- This is the outer cover of a mains housing on a lamp's arm, class II, 230 V.
- Heights count from the arm's face, x from the housing's middle. The inner half meets it at height 12, with an outline of 174 x 61 mm and 11 mm corners.
- Inside stands a choke giving off 4 W. Its core reaches height 35.2, is 41 mm wide, runs from x = -8 to 32, and may not touch plastic.
- Terminals lie near the middle line, between x = -55 and -17. They must be screened from any openings in the long sides.
- The inner half has four seats at (±74, ±19), height 26, each 1 mm deep and 6.3 mm wide. From each, a 2.9 mm tapping screw stands out 7.5 mm.
- Two cord bushings are held half by each shell, on the middle line: at the -x end in a hole of 11.1 mm with 10 mm flats, at the +x end in one of 10 mm with 9 mm flats. The flats lie parallel to the joint. Round each bushing the inner half's end is notched, 16 mm wide and 13 mm deep.
- Needed: 20,000 a year.

The choke sets the depth. With the outside at height 38 and a 2 mm wall, 0.8 mm of air stays over its core. That is little, so the temperature there must be tested.

Warm air leaves through 25 slots along each long edge. They cut across the 10 mm rounding, so they open along the mould's pull and need no slides. Two hanging baffles, 40 mm long, stand between the slots and the terminals.

Four 6 mm bosses drop into the seats of the inner half. Their pilot holes are 8.5 mm deep, 1 mm more than the screws need, and no screw shows on the outside. Sink marks may, as the bosses' walls are nearly as thick as the cover's and their last 1.5 mm is solid; the first mouldings must be checked for them.

The material is flame-retardant polycarbonate, moulded with 1.5 degrees of draft on the outer walls. Where the cords enter, the end walls are set in by 13 mm and carry half of each bushing's hole, so a bushing is laid in and caught when the shells close.

CAD program (CadQuery, mm):

```python
"""Box back."""

import math
import cadquery as cq

CORD = (5.4, 3.4)
WALL, DRAFT = 2, 1.5
BOSS_D = 6
PILOT = 2.4
BOX_L = 174
BOX_W = 61
BOX_H = 38
SEAM = 12
BOX_CORNER, BACK_EDGE = 11, 10
NOTCH_W = 16
NOTCH_L = 13
BUSHINGS = {-1: ((6, 6), 11.1, 10, 6, 9), 1: (CORD, 10, 9, 5.6, 8.4)}  # by end: cord, hole, flats, head and tail
BOX_SCREWS = [(x, y) for x in (-74, 74) for y in (-19, 19)]
TOWER = 26
VENTS, VENT_X, VENT_PITCH, VENT_W = 25, -5, 4.6, 2
STRIP_X = -46


def peg(d, z0, z1, draft=0.5):
    """A boss or core pin that is d across at z0 and widens toward z1."""
    r1 = d / 2 + abs(z1 - z0) * math.tan(math.radians(draft))
    return (
        cq.Workplane("XZ")
        .polyline([(0, z0), (d / 2, z0), (r1, z1), (0, z1)])
        .close()
        .revolve(360, (0, 0, 0), (0, 1, 0))
    )


def drafted(length, width, corner, z, angle):
    """A rounded rectangle at the seam, narrowing toward z."""
    outline = cq.Sketch().rect(length, width).vertices().fillet(corner)
    return cq.Workplane("XY", origin=(0, 0, SEAM)).placeSketch(outline).extrude(z - SEAM, taper=angle)


def box_body(inset, z):
    """The back half of the box from the seam to z, or with an inset the room inside it."""
    body = drafted(BOX_L - 2 * inset, BOX_W - 2 * inset, BOX_CORNER - inset, z, DRAFT)
    body = body.faces(">Z").edges().fillet(BACK_EDGE - inset)
    notch = drafted(2 * (NOTCH_L + inset), NOTCH_W + 2 * inset, 1.5 + inset, z, -DRAFT)
    for x in (-BOX_L / 2, BOX_L / 2):
        body = body.cut(notch.translate((x, 0, 0)))
    return body


def bushing_seat(end):
    _, hole, flats, *_ = BUSHINGS[end]
    return (
        cq.Workplane("YZ", origin=(0, 0, SEAM))
        .circle(hole / 2)
        .extrude(end * BOX_L / 2)
        .intersect(cq.Workplane("XY", origin=(0, 0, SEAM)).box(2 * BOX_L, 2 * hole, flats))
    )


shell = box_body(0, BOX_H).cut(box_body(WALL, BOX_H - WALL))
for end in BUSHINGS:
    shell = shell.cut(bushing_seat(end))

vents = (
    cq.Workplane("XY", origin=(VENT_X, 0, BOX_H))
    .rarray(VENT_PITCH, BOX_W, VENTS, 2)
    .rect(VENT_W + 0.2, 2 * BACK_EDGE + 2)
    .extrude(-12, taper=1)
)
shell = shell.cut(vents)

boss = peg(BOSS_D, TOWER, BOX_H - WALL / 2)
pilot = peg(PILOT - 0.15, TOWER + 8.5, TOWER)
for x, y in BOX_SCREWS:
    shell = shell.union(boss.translate((x, y, 0))).cut(pilot.translate((x, y, 0)))

# baffles between the vents and the terminals
baffles = (
    cq.Workplane("XY", origin=(STRIP_X + 8, 0, BOX_H - WALL))
    .rarray(1, 32, 1, 2)
    .rect(40, 1.4)
    .extrude(TOWER - 4 - (BOX_H - WALL), taper=0.6)
)
shell = shell.union(baffles)

result = shell
```
